A hollow guide shaft has to be fixed to an end plate, and its air must carry on into the plate through the same joint. Design the piece that joins them.

Measure from the shaft's end face, which rests on the plate. The shaft is tapped G1/8, 12 mm deep, with a 7 mm bore behind. The plate is tapped G1/8 from 1.2 to 13 mm, with an O-ring round the mouth. A 4.8 mm cross drilling in the plate, centred 16 mm deep, takes the air away and must stay open.

The joint may see a pull of 1,200 N when the slide hits its stop. The air can be damp. The piece goes into the plate first, and the shaft is then screwed onto it. 1,200 a year.

One thread from end to end does the job: a 22 mm length of G1/8 stud, with 10.5 mm in the shaft and 11.5 mm in the plate. It stops 2.1 mm short of the cross drilling's edge and 1.5 mm short of the end of the shaft's thread.

The through hole is 5 mm, a little wider than the 4.8 mm drilling, so the stud is not the narrowest place. A 5 mm hexagon socket is broached 5 mm deep into the shaft end of the same hole. A key can then drive the stud into the plate before the shaft goes on.

The socket is the weakest section, with about 36 mm² left inside the thread root: 1,200 / 36 = 33 MPa. Stainless 303 stands damp air and cuts freely. The stud is threaded, drilled and parted on the lathe.

The model, in CadQuery:

```python
"""Air stud. Threaded G1/8 from end to end, and hollow for the shaft's air. z = 0 is the end with the socket."""

import math

import cadquery as cq

EDGE = 0.5  # chamfer of outer edges and lead-in of seats
BREAK = 0.3  # chamfer of small edges
G_EIGHTH = (9.728, 0.907, 8.8)  # ISO 228 G1/8 air port
STUD_IN_SHAFT, STUD_IN_PLATE = 10.5, 11.5  # lengths of the stud on either side of the shaft's end face
STUD_L = STUD_IN_SHAFT + STUD_IN_PLATE
SOCKET_AF, SOCKET_DEPTH = 5, 5


def hexagon(across_flats):
    return cq.Workplane("XY").polygon(6, across_flats / math.cos(math.pi / 6))


stud = (
    cq.Workplane("XY")
    .circle(G_EIGHTH[0] / 2)
    .extrude(STUD_L)
    .edges("%CIRCLE")
    .chamfer(EDGE)
    .cut(hexagon(SOCKET_AF).extrude(SOCKET_DEPTH))
    .faces(">Z")
    .workplane()
    .cskHole(SOCKET_AF, SOCKET_AF + 2 * BREAK, 90)
)

result = stud
```
